The arm controller of a painting robot sits in a low box at the front. This part forms the box's front and both sides. Datum: the tray's top, the box's rear edge and the centre line.

- The tray's upturned lips are 677 mm apart and 271.5 mm forward. They have M5 threads 12 mm up: on each side at 28 and 203 mm forward, in front at ±200 mm. The side lips run from 8 to 223 mm forward, the front one to ±285 mm; beyond their ends the tray's edge lies 6 mm further in, and its front corners are cut off.
- The lid starts 202 mm up; its ball-shaped corners have a 45 mm radius.
- Each side has a 156 × 154 mm louvred vent, centred 98 mm forward and 109 mm up, with screws on a 105 mm square. One has a 120 mm fan behind it.
- Paint mist and splashes; IP54.
- 100 a year.

One strip can make all three sides, so no upright seam faces the spray. It is laser-cut from 1.5 mm DC01, 202 mm high and nearly 1.2 m long, then rolled at two corners. The corner radius is 45 mm outside, so the wall runs straight into the lid's ball corners.

Inside, the strip lies against the tray's lips. Six 5.5 mm holes along the lower edge take the M5 screws, which are reached from outside.

The strip alone would miss IP54, because it leaves the floor open beyond the lips' ends: a slot up to 7.4 mm wide and about 80 mm long at each front corner, and a hole of 6 × 6.5 mm at each rear end. So each front corner has a 1.5 mm plate, 47 mm along the side and 52 mm along the front, which ends 1.5 mm short of the lips. It is rounded to the wall and welded inside it without a break, flush with the lower edge, so that it lies on the tray. The box is set on a bead of sealant all round, which also fills the gaps at the plates' ends and the two rear holes. The bead is cut and laid anew whenever the box comes off.

The tray's 50 × 60 mm hole for the controller's cables is open too, down to the wheels, and until it is closed the box misses IP54. The tray's designer is asked for a split cable entry of IP54, screwed and sealed to the tray, and for a hole of 50 × 45 mm to suit. The controller's foot stands 2.5 mm from the hole, and the 15 mm taken off on that side give the entry's flange its seat.

Each side has a 115 mm air hole, with four 3.9 mm holes round it. On the fan's side the screws clamp fan and vent from both faces of the sheet. Air enters on one side and leaves on the other, past the controller.

At 100 a year, cutting and rolling need no tool of their own. The wall is coated once the box is welded, which protects the seams too.

The part in CadQuery (millimetres):

```python
"""Front wall. The origin is at the tray's top in the robot's middle; forward is -x, and the box's rear edge is at x = -182."""

import cadquery as cq

HALF_L = 455
HALF_W = 340
SHEET = 1.5  # covers
TRAY_TOP = 480
COVER_SCREW_Z = 492
COVER_SCREW_X = (-385, -210)
END_SCREW_Y = 200
TOWER_FRONT = -180
FRONT_BOX_TOP, FRONT_BOX_R = 727, 45
VENT_PITCH, VENT_AIR = 105, 115
FRONT_VENT = (-280, 589)
CORNER_PLATE = (-406.5, 286.5)  # a corner plate's inner corner, 1.5 short of the ends of the tray's lips
CLEARANCE = {3: 3.4, 4: 4.5, 5: 5.5, 6: 6.6, 8: 9, 10: 11}

FRONT_BOX_END = TOWER_FRONT - 2
HEIGHT = FRONT_BOX_TOP - FRONT_BOX_R - TRAY_TOP


def rounded_block(inset):
    """The front box's full block, with its front and sides moved in by inset."""
    return (
        cq.Workplane("XY")
        .box(FRONT_BOX_END + HALF_L - inset, 2 * (HALF_W - inset), HEIGHT, centered=(False, True, False))
        .translate((inset - HALF_L, 0, 0))
        .edges("|Z and <X")
        .fillet(FRONT_BOX_R - inset)
    )


def make_front_wall():
    wall = rounded_block(0).cut(rounded_block(SHEET))

    # the plates that close the floor; drawn into the wall, where they are welded
    (u, v), x, y, r = CORNER_PLATE, SHEET / 2 - HALF_L, HALF_W - SHEET / 2, FRONT_BOX_R - SHEET / 2
    plate = (
        cq.Workplane("XY")
        .box(u - x, y - v, SHEET, centered=False)
        .translate((x, v, 0))
        .edges("|Z and <X and >Y")
        .fillet(r)
    )
    wall = wall.union(plate).union(plate.mirror("XZ"))

    # cover screws, through both sides and the front
    screw_z = COVER_SCREW_Z - TRAY_TOP
    wall = (
        wall.copyWorkplane(cq.Workplane("XZ", origin=(0, 0, screw_z)))
        .pushPoints([(sx, 0) for sx in COVER_SCREW_X])
        .circle(CLEARANCE[5] / 2)
        .cutBlind(HALF_W, both=True)
        .copyWorkplane(cq.Workplane("YZ", origin=(-HALF_L, 0, screw_z)))
        .pushPoints([(-END_SCREW_Y, 0), (END_SCREW_Y, 0)])
        .circle(CLEARANCE[5] / 2)
        .cutBlind(SHEET)
    )

    # the vent and the outlet opposite it
    vent = cq.Workplane("XZ", origin=(FRONT_VENT[0], 0, FRONT_VENT[1] - TRAY_TOP))
    return (
        wall.copyWorkplane(vent)
        .circle(VENT_AIR / 2)
        .cutBlind(HALF_W, both=True)
        .copyWorkplane(vent)
        .rarray(VENT_PITCH, VENT_PITCH, 2, 2)
        .circle(3.9 / 2)
        .cutBlind(HALF_W, both=True)
    )


result = make_front_wall()
```
